- Thumb catch that holds the lid on a pool robot's dirt basket; one at each end.
- Datum: the fixing screw's centre on the lid's top face, counted toward the basket's edge.
- Screw: 2.9 mm thread-forming. A 2.9 mm peg on the lid stands 12 mm to one side.
- Basket rim: edge at 17.6 mm, underside 5.5 mm below the datum face.
- The lid has a notch 16 mm wide, from 16.1 mm outward, for whatever reaches down.
- Holds 2.5 N if a full basket is tipped over; opens with less than 10 N of thumb force.
- Users will press it too far, often, with wet hands.
- 40,000 a year.

Catch, spring and stop are one acetal moulding, so there is no spring to rust or lose. A slot cut in the 2 mm plate leaves a bar 2.4 mm wide along its outer edge. A 14 mm wide hook sits in the middle of that bar and rocks by twisting it, over 16 mm on each side.

The barb reaches 1.1 mm under the rim and clears it after roughly 10 degrees, at 6 to 8 N, depending on how high the thumb presses the 13 mm lever. A rib behind the lever stops it at 14 degrees. There each bar carries 49 N mm, and 49 / 2.1 mm³ = 23 MPa of shear, which acetal stands repeatedly. The second hole, over the peg, keeps the tab square with one screw.

CAD program (CadQuery, mm):

```python
"""Lid tab. A red catch on each end of the lid; its origin is under its screw, and its hook goes under the basket's rim at +x.

The hook rocks on two torsion bars, 16 long. It is free at 11 degrees and 8 N, and at 14 degrees (23 MPa of shear) its lever meets the stop."""

import math
import cadquery as cq

FINE_DRAFT = 0.6  # on ribs, bosses and bores
CLEAR_D = 3.3
RIM_Y = 114.6
RIM_T = 2.5
LID_T = 3
TAB_SCREW_Y, TAB_W, TAB_HOOK_W, TAB_BAR, TAB_SLOT, TAB_BARB, TAB_LEVER, TAB_PEG = 97, 52, 14, 2.4, 2.6, 1.1, 13, 12


def tan(degrees):
    return math.tan(math.radians(degrees))


def pad(x, y, half_x, half_y, z0, z1, draft=FINE_DRAFT):
    """A block that has its size at z0 and narrows toward z1."""
    less = abs(z1 - z0) * tan(draft)
    return (
        cq.Workplane("XY", origin=(x, y, z0))
        .rect(2 * half_x, 2 * half_y)
        .workplane(offset=z1 - z0)
        .rect(2 * (half_x - less), 2 * (half_y - less))
        .loft(ruled=True)
    )


TAB_EDGE = RIM_Y - TAB_SCREW_Y + 0.2

edge, drop, out, barb = TAB_EDGE, LID_T + RIM_T + 0.1, TAB_EDGE + TAB_BAR, TAB_EDGE - 0.2 - TAB_BARB
hook = [(edge, 2), (edge + 0.12, TAB_LEVER), (out - 0.6, TAB_LEVER), (out, 2), (out, 0), (out - 0.6, -drop - 3.2), (edge + 0.5, -drop - 3.2), (barb, -drop - 0.5), (barb, -drop), (edge, -drop)]

tab = (
    cq.Workplane("XY")
    .polyline([(-5, -TAB_PEG - 5), (edge - 8, -TAB_W / 2), (out, -TAB_W / 2), (out, TAB_W / 2), (edge - 8, TAB_W / 2), (-5, TAB_PEG + 5)])
    .close()
    .extrude(2)
    .edges("|Z")
    .fillet(1.5)
    .faces(">Z")
    .workplane(origin=(0, 0, 0))
    .hole(CLEAR_D)
    .moveTo(0, TAB_PEG)
    .hole(2 * 1.55)
    .moveTo(edge - TAB_SLOT / 2, 0)
    .slot2D(TAB_W - 6, TAB_SLOT, 90)
    .cutThruAll()
)
tab = tab.union(cq.Workplane("XZ").polyline(hook).close().extrude(TAB_HOOK_W / 2, both=True))
tab = tab.union(pad(edge - TAB_SLOT - 1, 0, 1, TAB_HOOK_W / 2, 2, TAB_LEVER - 1.5))
tab = tab.union(pad(edge - TAB_SLOT - 4, 0, 3, 0.8, 2, TAB_LEVER - 4))

result = tab
```
